Air, 24 V and data lines enter a welding robot through a box on the side of its base. This is the rear part of that box; a separate cover closes its front and both ends. Datum: the base's side face, and the box's middle, 115 mm above the floor.

- Base: four M8 threads, at −110 and +40 mm along the side (forward positive), and −65 and +25 mm in height.
- Cable gland M32 at −65 mm along, −45 mm in height.
- Cover: its front rests 146 mm out, with M5 screws at ±140 and ±83 mm. Its end walls are 314 mm apart inside.
- A stop lug on the turning column passes 105 mm above the middle.
- Carries about 5 kg with cover and fittings.
- Earth: the cover holds an I/O module's earth jumper and an inlet for a welding gun's lead, and is earthed to the base through this part.
- Weld spatter and kicks; 2,000 a year.

With the ends closed by the cover, this part only needs a back, a top, a bottom and somewhere to put the cover's screws. One strip of S235 does that: laser-cut, then folded four times, with no welded corners.

The height is 200 mm, so the top stays 5 mm under the passing lug and the bottom 15 mm off the floor. The width of 308 mm leaves 3 mm inside each end wall of the cover, enough for bending tolerance.

At the front, top and bottom turn inward as lips 28 mm deep. They stiffen the open side and carry four pressed-in M5 nuts, so the cover comes off with one tool. Between them 144 mm stays open for hands.

Sheet 3 mm thick stands up to kicks. The rims are deburred where hands and lines pass, and powder coating keeps off rust. The coating also insulates, and the cover's earth runs through this part. So the nuts are pressed in before coating, with their threads plugged, and inside the back a ring 20 mm across stays bare round one M8 hole, under the screw's head.

The model, in OpenSCAD:

```openscad
// Service box.

$fn = 96;
eps = 0.1;

CLEAR_8 = 9;
CLINCH_HOLE = 6.4;

SERVICE_BOLTS = [for (x = [-75, 75], z = [50, 140]) [x, z]];
SERVICE_PORT = [-30, 70, 60];  // the base's opening behind the gland: along the side from the base's middle, height above the floor, diameter
SERVICE_AT = [35, 115];
SERVICE_SHEET = 3;
SERVICE_SCREWS = [140, 83];
port_hole = 32.4;

// x runs out from the base
depth = 146;
width = 308;
height = 200;
opening = 144;  // between the lips of the open side
bend_radius = SERVICE_SHEET;  // inside the bend

module outline() {
    outer_radius = bend_radius + SERVICE_SHEET;
    difference() {
        translate([outer_radius, -height / 2 + outer_radius])
            difference() {
                offset(r = outer_radius)
                    square([depth - 2 * outer_radius, height - 2 * outer_radius]);
                offset(r = bend_radius)
                    square([depth - 2 * outer_radius, height - 2 * outer_radius]);
            }
        translate([depth - SERVICE_SHEET - eps, -opening / 2])
            square([SERVICE_SHEET + 2 * eps, opening]);
    }
}

// A hole through a sheet wall whose inner or outer face starts at x
module hole(x, y, z, d) {
    translate([x - eps, y, z])
        rotate([0, 90, 0])
            cylinder(d = d, h = SERVICE_SHEET + 2 * eps);
}

difference() {
    rotate([90, 0, 0])
        linear_extrude(width, center = true)
            outline();

    for (p = SERVICE_BOLTS)
        hole(0, p[0] - SERVICE_AT[0], p[1] - SERVICE_AT[1], CLEAR_8);

    for (y = [-1, 1], z = [-1, 1])
        hole(depth - SERVICE_SHEET, y * SERVICE_SCREWS[0], z * SERVICE_SCREWS[1], CLINCH_HOLE);

    hole(0, SERVICE_PORT[0] - SERVICE_AT[0], SERVICE_PORT[1] - SERVICE_AT[1], port_hole);
}
```
